We need the arm that carries a pair of rotors on a multicopter and plugs into its hub. All lengths run from the arm's root end.

The hub's socket holds the first 44.5 mm. Its bore is an octagon for a section 25 mm wide and 36 mm high with 7 mm corner facets. Two M5 hand screws meet the arm at 24.5 mm, one from above and one from below, and act on a metal insert bonded inside. Glue for the insert is injected from the sides at the same place.

A metal plug closes the tip end at 345.5 mm. Its M3 screws enter from both sides at 338.5 mm, 8 mm above and below the axis.

The rotors lift with 80 N at 374.5 mm, and the motor axis should rise less than 1 mm. Six motor wires, a 14 mm bundle, run inside. Yearly need: 900, with spares on top.

Stiffness decides this part. The socket fixes the outer octagon, so the wall and the material are left to choose. A 1.5 mm wall gives a second moment of about 22,800 mm⁴. At the socket's mouth the moment is 80 N × 330 mm = 26.4 N m, or 21 MPa.

The piece is listed in phenolic laminate tube, sawn to 345.5 mm and drilled in a jig. That serves for fitting, not for flight: at about 7 GPa the tip would rise 6 mm. A boom for flight is the same section in roll-wrapped carbon tube of 85 GPa, which gives 80 × 330³ / (3 × 85,000 × 22,800) = 0.5 mm.

Holes of 6 mm, top and bottom, let the M5 screws through to the insert without touching the tube. Two 2 mm side holes take the glue. Four 3.2 mm holes near the tip take the plug's screws. The inside is 22 mm wide, which leaves room for the wires.

The model, in OpenSCAD:

```openscad
// Boom; z runs out along it from the root end, y is up.

$fn = 96;

MOTOR_CIRCLE = 1000;
M3_CLEAR = 3.2;
TUBE_W = 25;
TUBE_H = 36;
TUBE_FACET = 7;
TUBE_R = 3;
TUBE_WALL = 1.5;
HUB_R = 120;
SLEEVE_L = 50;
SOCKET_DEPTH = 46;
LOCK_R = 150;  // hub centre to wing screws
BOOM_HOLE_D = 6;
GLUE_HOLE_D = 2;
INSERT_FLANGE_T = 1.5;
BOOM_END = 29;
COLLAR_L = 14;
COLLAR_SCREW_Z = 8;
MOTOR_R = MOTOR_CIRCLE / 2;
SOCKET_MOUTH = HUB_R + SLEEVE_L;
SOCKET_FLOOR = SOCKET_MOUTH - SOCKET_DEPTH;
BOOM_FROM = SOCKET_FLOOR + INSERT_FLANGE_T;
BOOM_L = MOTOR_R - BOOM_END - BOOM_FROM;
BOTH = [1, -1];
eps = 0.01;

module octagon(w, h, facet) {
    polygon([
        [w / 2 - facet, -h / 2], [w / 2, facet - h / 2],
        [w / 2, h / 2 - facet], [w / 2 - facet, h / 2],
        [facet - w / 2, h / 2], [-w / 2, h / 2 - facet],
        [-w / 2, facet - h / 2], [facet - w / 2, -h / 2]
    ]);
}

module tube_section(grow = 0, radius = TUBE_R) {
    offset(r = radius)
        offset(delta = grow - radius)
            octagon(TUBE_W, TUBE_H, TUBE_FACET);
}

module octagonal_tube(length) {
    linear_extrude(length)
        difference() {
            tube_section();
            tube_section(-TUBE_WALL, TUBE_R - TUBE_WALL);
        }
}

// Holes through both walls, across the tube's width or height.
module bore_x(d) {
    rotate([0, 90, 0])
        cylinder(d = d, h = TUBE_W + 2 * eps, center = true);
}

module bore_y(d) {
    rotate([90, 0, 0])
        cylinder(d = d, h = TUBE_H + 2 * eps, center = true);
}

module boom() {
    difference() {
        octagonal_tube(BOOM_L);
        translate([0, 0, LOCK_R - BOOM_FROM]) {
            bore_y(BOOM_HOLE_D);
            bore_x(GLUE_HOLE_D);
        }
        for (j = BOTH)
            translate([0, j * COLLAR_SCREW_Z, BOOM_L - COLLAR_L / 2])
                bore_x(M3_CLEAR);
    }
}

boom();
```
